- Liquid spilt on a centrifuge's deck can run through the latch slot. This part catches a few millilitres and leads them out below, away from the control board.
- Datum: the latch's middle, y backward, z from the bench. The slot spans y = -8 to 6.8.
- A vertical steel frame, 54 mm wide below z = 44, hangs under the slot with its front at y = -10.9 and its lower edge at z = 27.3. Liquid runs down both faces. It has M3 threads at x = ±22, z = 33. Behind it the lower end of the latch's hook swings at x = -25 to 0, y = -0.8 to 0.8, down to z = 22.5.
- Room: x = ±31 and y = -16 to the board's notch, y = 9.7 to the bowl. The base plate lies at z = 15 to 19, with 15 mm holes at (10, -2.5) and (-12, -2.5).
- Over the first hole the part carries a release cam: 9 mm shank, underside of its disc at z = 24.5. The cam's wing, 40 degrees wide and 11 mm in radius, must stop after 70 degrees; its middle swings 35 degrees to each side of +x. A return spring, 13.4 mm inside, lies round the shank and needs a hold for one leg. A 2.4 mm peg under the cam, 9.7 mm from its axis, holds the other and reaches down to z = 21.2.
- 3,000 a year.

The cup must lie under everything that drips and still fit the board's notch. It measures 59 x 23.4 mm and is 18.5 mm high, or 24 mm with the drain's spout, moulded in ABS with 1.5 mm walls and 1 degree of draft. Moulding also gives the cam's bearing and stops in the same piece.

Its front wall passes before the frame. Two pads keep it 2 mm away, so what runs down the frame's front also falls into the cup. The screws go through these pads.

The drain is a 6 mm bore in a spout that ends at z = 14, 1 mm below the base plate, so drops fall clear of the steel.

The cam's 9.3 mm bore is a second hole in the floor. Its rim rises 3.5 mm above the floor, so liquid finds the drain first. The bearing is 8.5 mm long and keeps the cam upright under the key. A low ring round it seats the return spring. Two 3.6 mm posts, 10 mm from the cam's axis, stop the wing after 70 degrees; the front one also holds the spring's leg.

CAD program (FreeCAD, mm):

```python
"""Drip cup. The origin is on the rotor's axis at bench height; the latch's middle is at y = -122."""

import FreeCAD as App
import Part
from FreeCAD import Vector
from math import asin, cos, degrees, radians, sin, tan

DRAFT = 1
LOCK_Y = -122
FRAME_T = 3
SOLENOID_AXIS = 7.9
FRAME_Y = LOCK_Y - SOLENOID_AXIS
CUP_W, CUP_T, CUP_Z, CUP_TOP, CUP_PAD, CUP_BACK = 59, 1.5, 19.5, 38, 2, -113
CUP_FRONT, CUP_FLOOR, CUP_SCREWS = FRAME_Y - FRAME_T - CUP_PAD - CUP_T, CUP_Z + CUP_T, [(-22, 33), (22, 33)]
DRAIN_AT, DRAIN_D, DRAIN_Z = (-12, -124.5), 6, 14
CAM_AT = (10, -124.5)
CAM_D = 9
CAM_Z = 16
CAM_SEAT = 24.5
CAM_TOP = 27
CAM_TURN = 70
WING = 40
POST_D = 3.6
POST_R = 10
POST_ANGLE = (CAM_TURN + WING) / 2 + degrees(asin(POST_D / 2 / POST_R))
RETURN_R = 7
RETURN_WIRE = 0.6
RETURN_SEAT = 0.9


def frustum(one, other):
    """The solid between two level rectangles, each x0, x1, y0, y1, z."""
    wires = []
    for x0, x1, y0, y1, z in (one, other):
        wires.append(Part.makePolygon([
            Vector(x0, y0, z), Vector(x1, y0, z), Vector(x1, y1, z), Vector(x0, y1, z), Vector(x0, y0, z)
        ]))
    return Part.makeLoft(wires, True, True)


def block(x0, x1, y0, y1, z0, z1, taper=DRAFT):
    """A drafted block that narrows from z0 toward z1."""
    less = abs(z1 - z0) * tan(radians(taper))
    return frustum((x0, x1, y0, y1, z0), (x0 + less, x1 - less, y0 + less, y1 - less, z1))


def cup_outline(w, z):
    """The cup's rounded outline at height z, w inside its outer faces."""
    less = w + (CUP_TOP - z) * tan(radians(DRAFT))
    r = 3 - less
    x = CUP_W / 2 - less - r
    y0, y1 = CUP_FRONT + less + r, CUP_BACK - less - r
    corners = ((x, y1, 0), (-x, y1, 90), (-x, y0, 180), (x, y0, 270))
    arcs = [Part.makeCircle(r, Vector(cx, cy, z), Vector(0, 0, 1), a, a + 90) for cx, cy, a in corners]
    edges = []
    for i, arc in enumerate(arcs):
        before = arcs[i - 1]
        edges.append(Part.makeLine(before.valueAt(before.LastParameter), arc.valueAt(arc.FirstParameter)))
        edges.append(arc)
    return Part.Wire(edges)


def cup_body(w):
    """The drip cup as a solid, w inside its outer faces."""
    return Part.makeLoft([cup_outline(w, CUP_Z + w), cup_outline(w, CUP_TOP)], True, True)


cup = cup_body(0).cut(cup_body(CUP_T))

cam = Vector(*CAM_AT, CUP_FLOOR)
bosses = [
    Part.makeCone(5.9, 5.8, CAM_SEAT - CUP_FLOOR, cam),
    Part.makeCylinder(RETURN_R + RETURN_WIRE / 2, RETURN_SEAT, cam),
]
for angle in (-POST_ANGLE, POST_ANGLE):  # the cam's stops
    at = cam + Vector(POST_R * cos(radians(angle)), POST_R * sin(radians(angle)), 0)
    bosses.append(Part.makeCone(POST_D / 2 + 0.03, POST_D / 2 - 0.03, CAM_TOP - CUP_FLOOR, at))
cup = cup.multiFuse(bosses)

for at, r, low, high in ((CAM_AT, CAM_D / 2 + 0.15, CAM_Z, CAM_SEAT), (DRAIN_AT, DRAIN_D / 2, DRAIN_Z, CUP_FLOOR)):
    base = Vector(*at, low)
    cup = cup.fuse(Part.makeCone(r + 1.2, r + 1.35, CUP_Z - low, base))
    cup = cup.cut(Part.makeCone(r - 0.08, r, high - low, base))

for x, z in CUP_SCREWS:  # pads, so that the cup also catches what runs down the frame's front
    cup = cup.fuse(block(x - 3, x + 3, CUP_FRONT + 1, FRAME_Y - FRAME_T + 0.07, CUP_FLOOR, CUP_TOP, 0.5))
    cup = cup.cut(Part.makeCylinder(1.6, 10, Vector(x, FRAME_Y, z), Vector(0, -1, 0)))

result = cup.removeSplitter()
Part.show(result)
```
